You are designing the hidden base of a child's unicycle saddle, which carries foam and cover above and a mounting plate below. 20,000 a year.

Positions run along the saddle's underside from the post's axis. That line is an arc of 195 mm radius, centred above, from 19 degrees behind to 42 degrees ahead, then straight at each end.
- Mounting plate: 98 mm long, 46 mm wide, 13 mm high, with its long upper edges rounded to 7.5 mm. Its top lies 15 mm above the line, and nothing but bolts may hang below it.
- Plate bolts: four M6 carriage bolts with 6 mm square necks, at 33 mm each way.
- End guards: M6 press-in studs at 93 mm behind, and at 144 and 161 mm ahead. The guards reach up to them in cups 39 mm wide, whose tops also lie 15 mm above the line.
- All bolts and studs are in pairs, 9 mm each side of the middle.
- Cover: 1 mm vinyl, wrapped round the edge. Covered ends are round: 58 mm radius about 69.5 mm behind, 41 mm about 154 mm ahead. Between them the sides draw in: half the covered width is 56.5 mm at 50 mm behind, 47.5 mm at 10 mm behind, 42 mm at 30 mm ahead and 41 mm from 70 mm ahead.

Load: 600 N at the tail. Damp is likely.

Flat 2 mm sheet would not do. With 600 N at the tail, 75 mm beyond the plate, 45 Nm bends a section about 113 mm wide: some 600 MPa, far above what soft steel bears.

So a channel 14 mm deep runs along the middle, nearly from end to end. It stiffens the base and also houses the mounting plate, with its floor 15 mm above the line to meet the plate's top. The channel's sides slope and its ends are round, so DC01 sheet can be drawn without tearing.

The long edges turn up to 8 mm above the line, with a 4 mm outer radius. They add stiffness and give the vinyl a smooth corner to wrap. Toward the round ends they run out, which spares the press a tight double curve.

Four holes of 7 x 6.6 mm keep the carriage bolts from turning, and six of 6 mm take the studs. All are pierced after forming, so they stay in position. Tumbling removes burrs that could cut the cover; zinc keeps off rust.

The part in CadQuery (millimetres):

```python
"""Saddle base."""

import cadquery as cq
from math import cos, degrees, radians, sin, tan

SADDLE_R = 195
REAR_TILT = -19
FRONT_TILT = 42
REAR_S, FRONT_S = SADDLE_R * radians(REAR_TILT), SADDLE_R * radians(FRONT_TILT)
TAIL, NOSE = (-69.5, 58, 44.5, 8.5, 20), (154, 41, 50, 1.5, 10.5)  # round ends: s, radius, seam, its rise to the tip, crown
WAIST = [(-50, 56.5, 44.3, 65), (-30, 52.5, 44.5, 64.5), (-10, 47.5, 45, 64),
         (10, 44, 45.3, 63.5), (30, 42, 45.8, 63), (50, 41.3, 46.5, 62.5), (70, 41, 47.5, 62.3),
         (92, 41, 48.5, 62.3), (114, 41, 49.2, 62.3), (135, 41, 49.7, 61.7)]  # s, half width, seam, top
SPINE_ENDS = (TAIL[0] - TAIL[1] - 25, NOSE[0] + NOSE[1] + 25)
COVER_T = 1
SIDE_LEAN = 0.04
BASE_T, CHANNEL_HIGH, CHANNEL_TOP, CHANNEL_FOOT, BASE_BEND_R = 2, 15, 22.5, 28, 3
EDGE_HIGH, EDGE_R, EDGE_DRAFT, EDGE_RUN_OUT = 8, 4, 5, 3  # the base's long edges are turned up into the foam
PLATE_BOLT_S = 33
BOLT_Y, BOLT_HOLE, REAR_CUP, FRONT_CUP = 9, 6.6, (28,), (1, 18)  # rows of studs
BOLT_S, STUD_S = (-PLATE_BOLT_S, PLATE_BOLT_S), (REAR_S - REAR_CUP[0], *(FRONT_S + x for x in FRONT_CUP))
CHANNEL_ENDS = (STUD_S[0] + 4, STUD_S[-1] - 4)
BOLT_D = 6

YZ = cq.Location(cq.Plane.named("YZ"))


def spine(s):
    """The place at s on the saddle's underside: an arc with a straight at each end."""
    on_arc = min(max(s, REAR_S), FRONT_S)
    return (cq.Location((0, 0, SADDLE_R))
            * cq.Location((0, 0, 0), (0, 1, 0), -degrees(on_arc / SADDLE_R))
            * cq.Location((s - on_arc, 0, -SADDLE_R)))


def spine_point(s, high=0):
    """The (x, z) of the point that lies high above the spine at s."""
    x, _, z = (spine(s) * cq.Location((0, 0, high))).toTuple()[0]
    return x, z


def spine_path(rear, front):
    return (
        cq.Workplane("XZ")
        .moveTo(*spine_point(rear))
        .lineTo(*spine_point(REAR_S))
        .threePointArc((0, 0), spine_point(FRONT_S))
        .lineTo(*spine_point(front))
        .wire()
        .val()
    )


def saddle_rows(inset):
    """(s, half width) from tail to nose, less inset all round."""
    def round_end(end, way, angles):
        s, r, *_ = end
        for a in map(radians, angles):
            yield s + way * (r - inset) * cos(a), (r - inset) * sin(a)

    waist = [(s, w - inset) for s, w, *_ in WAIST]
    return [*round_end(TAIL, -1, (4, 21, 38, 55, 72, 90)), *waist, *round_end(NOSE, 1, (90, 68, 47, 26, 5))]


def layer(low, high):
    """A wide slab that follows the saddle's underside."""
    rear, front = SPINE_ENDS
    return (
        cq.Workplane("XZ")
        .moveTo(*spine_point(rear, low))
        .lineTo(*spine_point(REAR_S, low))
        .threePointArc((0, low), spine_point(FRONT_S, low))
        .lineTo(*spine_point(front, low))
        .lineTo(*spine_point(front, high))
        .lineTo(*spine_point(FRONT_S, high))
        .threePointArc((0, high), spine_point(REAR_S, high))
        .lineTo(*spine_point(rear, high))
        .close()
        .extrude(80, both=True)
    )


def below_base(lift):
    """All that lies under the base's lower face, or under the face lift above it: a flat rim round a channel with round ends."""
    shift, (rear, front) = lift * tan(radians(35)), CHANNEL_ENDS
    top, foot = CHANNEL_TOP + shift, CHANNEL_FOOT + shift
    roof, rim = CHANNEL_HIGH + lift, COVER_T + lift
    hat = (
        cq.Sketch()
        .polygon([(-120, -100), (120, -100), (120, rim), (foot, rim), (top, roof),
                  (-top, roof), (-foot, rim), (-120, rim), (-120, -100)])
        .vertices(">Y")
        .fillet(BASE_BEND_R + lift)
        .reset()
    )
    for side in (1, -1):
        hat = (
            hat.vertices(cq.selectors.NearestToPointSelector((side * foot, rim, 0)))
            .fillet(BASE_BEND_R + BASE_T - lift)
            .reset()
        )
    half = hat.copy().push([(-100, 0)]).rect(200, 400, mode="s").reset()

    solid = (
        cq.Workplane(cq.Plane(spine(rear) * YZ))
        .placeSketch(hat)
        .sweep(spine_path(rear, front), transition="transformed")
    )
    turned = cq.Location((0, 0, 0), (0, 0, 1), 180)
    for place in (spine(rear), spine(front) * turned):
        end = cq.Workplane(cq.Plane(place * YZ)).placeSketch(half).revolve(180, (0, 0, 0), (0, 1, 0))
        solid = solid.union(end)
    return solid


def trough(lift):
    """The room between the base's turned-up edges, over its lower face or over the face lift above it."""
    sections, floor = [], COVER_T + lift - 0.2
    tail = [(TAIL[0] - beyond, TAIL[1] - EDGE_RUN_OUT) for beyond in (80, 58, 38, 18)]
    nose = [(NOSE[0] + beyond, NOSE[1] - EDGE_RUN_OUT) for beyond in (15, 36, 60)]
    for s, w, *_ in [*tail, TAIL, *WAIST, NOSE, *nose]:
        edge = w * (1 - SIDE_LEAN * EDGE_HIGH / TAIL[2]) - COVER_T - lift - 0.1
        section = cq.Wire.makePolygon(
            [cq.Vector(side * (edge + (z - EDGE_HIGH) * tan(radians(EDGE_DRAFT))), z, 0)
             for side in (1, -1) for z in (floor, 30)[::side]],
            close=True,
        )
        corners = [v for v in section.Vertices() if v.Center().y < floor + 1]
        sections.append(section.fillet2D(EDGE_R - lift, corners).moved(spine(s) * YZ))
    return cq.Solid.makeLoft(sections)


def under_base(lift, high):
    """below_base, and all that lies outside the edges, up to high."""
    return layer(-5, high).cut(cq.Workplane(obj=trough(lift))).union(below_base(lift))


def bolt_places(along):
    return [spine(s) * cq.Location((0, y, CHANNEL_HIGH)) for s in along for y in (-BOLT_Y, BOLT_Y)]


def make_base():
    """The cover is drawn round its turned-up edges and glued under its rim; the bumpers guard its ends."""
    ends, sides = saddle_rows(COVER_T + 2.5), saddle_rows(COVER_T + 0.1)
    edge = [(spine_point(s, EDGE_HIGH - 2)[0], w) for s, w in ends[:5] + sides[5:-4] + ends[-4:]]
    outline = (
        cq.Workplane("XY", origin=(0, 0, -10))
        .moveTo(edge[0][0], 0)
        .lineTo(*edge[0])
        .spline(edge[1:], includeCurrent=True)
        .lineTo(edge[-1][0], 0)
        .close()
        .extrude(150)
        .mirror("XZ", union=True)
    )
    bolt_holes = (
        cq.Workplane("XY")
        .pushPoints([(place * cq.Location((0, 0, BASE_T / 2))).toTuple()[0] for place in bolt_places(BOLT_S)])
        .box(BOLT_HOLE + 0.4, BOLT_HOLE, 4 * BASE_T)
    )
    base = (
        under_base(BASE_T, EDGE_HIGH)
        .cut(under_base(0, EDGE_HIGH + 5))
        .intersect(outline)
        .cut(bolt_holes)
    )
    for place in bolt_places(STUD_S):
        base = base.cut(cq.Workplane(cq.Plane(place)).circle(BOLT_D / 2).extrude(2 * BASE_T, both=True))
    return base


result = make_base()
```
